At the bottom of a turbomolecular rotor hangs a carbon-fibre sleeve that drags gas along fixed grooves. Your part ties this sleeve to the shaft at 49,200 rpm, in vacuum, at up to 90 °C.

Heights are from the shaft's 28 mm collar, on which the part rests.

- Shaft seat: 25.08 mm, shrink fit.
- Next rotor disc: its 44 mm hub rests on your part at height 8. A fixed blade ring begins at 9.
- Sleeve: 110 mm outside, 106 inside, 46 long, top end at height 7. It is stiffer for its weight than metal and must stay tight and concentric at every speed.
- Fixed motor column below: its top, 97 mm across, lies at −3. Outside that it steps down to −6. Gas must flow inward over this top.

The rotor's lower balancing plane is here, corrected with M3 set screws from below. Plan for 1,500 a year.

The sleeve must stay tight at speed, so the metal inside it has to grow at least as much as the carbon fibre. A thin ring of aluminium 7075-T6 does. Left free, it would grow 2,810 × 273² = 209 MPa / 72 GPa × 53 mm = 0.15 mm in radius, more than the stiffer sleeve, and so it presses outward.

That ring is an apron 2 mm thick, 106.08 mm outside for 0.08 mm interference. It holds the sleeve over 11 mm, from −4 to 7, under a 1 mm shoulder that sets its height. Its lower end stays 2 mm above the column's step.

A 4 mm web keeps the outer part light and leaves room for the gas beneath. Round the shaft, a 60 mm boss fills the full 8 mm height. Without it the shrink fit would have half the length, and the web's pull at speed would loosen it sooner.

Twelve M3 holes on a 52 mm circle in the boss take the balancing screws. The hub is turned, so bore and sleeve seat run true, then drilled and tapped.

The model, in build123d:

```python
"""Drag hub."""

import math
from build123d import *

PITCH = {2.5: 0.45, 3: 0.5, 4: 0.7, 6: 1, 8: 1.25}
SHRINK = 0.08
SEATS = {"drag": 25, "lower": 24.5, "middle": 24, "upper": 23.5, "inlet": 23}
BALANCE_HOLES, BALANCE_TAP, BALANCE_CIRCLES = 12, (3, 4), {"drag": 52, "inlet": 44}  # set screws in these two planes balance the built-up rotor
DRAG_HUB_H = 8
DRAG_WEB = 4
DRAG_BOSS_D = 60
APRON_BORE, APRON_DROP, WEB_R = 102, 4, 2.3  # the hub's thin apron swells into the sleeve at speed
SLEEVE_D = 110
SLEEVE_BORE = 106
SLEEVE_STOP = 1
FLIP = Rot(180, 0, 0)


def polar(radius, angle):
    return radius * math.cos(math.radians(angle)), radius * math.sin(math.radians(angle))


def section(*points):
    """Half the section of a round piece: (r, z), (r, z, chamfer) or (r, z, -fillet)."""
    with BuildSketch() as half:
        Polygon(*[p[:2] for p in points], align=None)
        for r, z, size in (p for p in points if len(p) > 2):
            (chamfer if size > 0 else fillet)(half.vertices().sort_by_distance((r, z, 0))[0], abs(size))
    return Plane.XZ * half.face()


def drilled(d, depth, thread=None, thread_depth=0, tip=140):
    """A hole down from z = 0 that ends in the drill's point, and its thread."""
    mouth = [(thread / 2, -thread_depth), (thread / 2, 0)] if thread else []
    return revolve(section((0, 0), (0, -depth - d / 2 * math.tan(math.radians(90 - tip / 2))), (d / 2, -depth), (d / 2, -thread_depth), *mouth), Axis.Z, mode=Mode.PRIVATE)


def tapped(size, depth):
    return drilled(size - PITCH[size], depth + 3 * PITCH[size], size, depth)


BALANCE_SPOTS = {kind: [polar(d / 2, 360 * i / BALANCE_HOLES) for i in range(BALANCE_HOLES)] for kind, d in BALANCE_CIRCLES.items()}

bore, seat, web, step = SEATS["drag"] / 2, (SLEEVE_BORE + SHRINK) / 2, DRAG_HUB_H - DRAG_WEB, DRAG_HUB_H - SLEEVE_STOP
with BuildPart() as hub:
    revolve(section((bore, 0, 0.6), (DRAG_BOSS_D / 2, 0), (DRAG_BOSS_D / 2, web, -WEB_R), (APRON_BORE / 2, web, -WEB_R), (APRON_BORE / 2, -APRON_DROP), (seat, -APRON_DROP, 0.5),
                    (seat, step), (SLEEVE_D / 2, step), (SLEEVE_D / 2, DRAG_HUB_H), (bore, DRAG_HUB_H, 0.5)), Axis.Z)
    with Locations(*[Pos(*spot) * FLIP for spot in BALANCE_SPOTS["drag"]]):
        add(tapped(*BALANCE_TAP), mode=Mode.SUBTRACT)

result = hub.part
```
